- Closes a small electronics box on a robot's stand and comes off for service.
- The box's rim is flat, 80 × 125 mm, with 4 mm corner radii. Datum: its middle, x forward.
- At x = 33.5, y = ±56 the rim has M4 threads.
- At x = −33.5, y = ±56 two M4 screws come up through the box and stand 4.5 mm above the rim.
- Leads and hands pass close by, so nothing should stand proud.
- Van cabin, dry; 5 needed a year.

The rear screws decide the thickness. They arrive from below and have to find their thread in the lid itself. Plate of 4.76 mm gives the M4 about six turns, and the screw's tip ends 0.26 mm under the outer face. A 3 mm sheet would give four turns and let the tip stick out.

The same plate has room for countersinks at the front: an M4 head is 2.5 mm deep, so 2.3 mm remains beneath it and the face is flush. The outline copies the rim, so no edge overhangs. It is laser-cut from 6061, countersunk and tapped, then painted. There is no bend and no rim, because the box's walls already stiffen it.

The part in FreeCAD (millimetres):

```python
"""Box lid."""

import FreeCAD as App
import Part
from FreeCAD import Vector

PLATE_5 = 4.76
CLEAR = {3: 3.4, 4: 4.5, 5: 5.5, 6: 6.6, 8: 9, 10: 11, 12: 13}
BOX_W = 80
BOX_L = 125
BOX_CORNER = (33.5, 56)
BOX_LID_SCREWS, BOX_REAR_SCREWS = ([(x, side * BOX_CORNER[1]) for side in (-1, 1)] for x in (BOX_CORNER[0], -BOX_CORNER[0]))  # the front pair, then the rear pair


def holes(places, d, deep):
    return [Part.makeCylinder(d / 2, deep, Vector(x, y, z - deep)) for x, y, z in places]


def countersunk(places, m, deep):
    height = 0.62 * m
    heads = [Part.makeCone(m / 2, 1.12 * m, height, Vector(x, y, z - height)) for x, y, z in places]
    return holes(places, CLEAR[m], deep) + heads


def make_box_lid():
    lid = Part.makeBox(BOX_W, BOX_L, PLATE_5, Vector(-BOX_W / 2, -BOX_L / 2, 0))
    corners = [e for e in lid.Edges if e.BoundBox.ZLength > PLATE_5 / 2]
    lid = lid.makeFillet(4, corners)
    for tool in countersunk([(x, y, PLATE_5) for x, y in BOX_LID_SCREWS], 4, PLATE_5):
        lid = lid.cut(tool)
    for tool in holes([(x, y, PLATE_5) for x, y in BOX_REAR_SCREWS], 4, PLATE_5):
        lid = lid.cut(tool)
    return lid.removeSplitter()


result = make_box_lid()
Part.show(result)
```
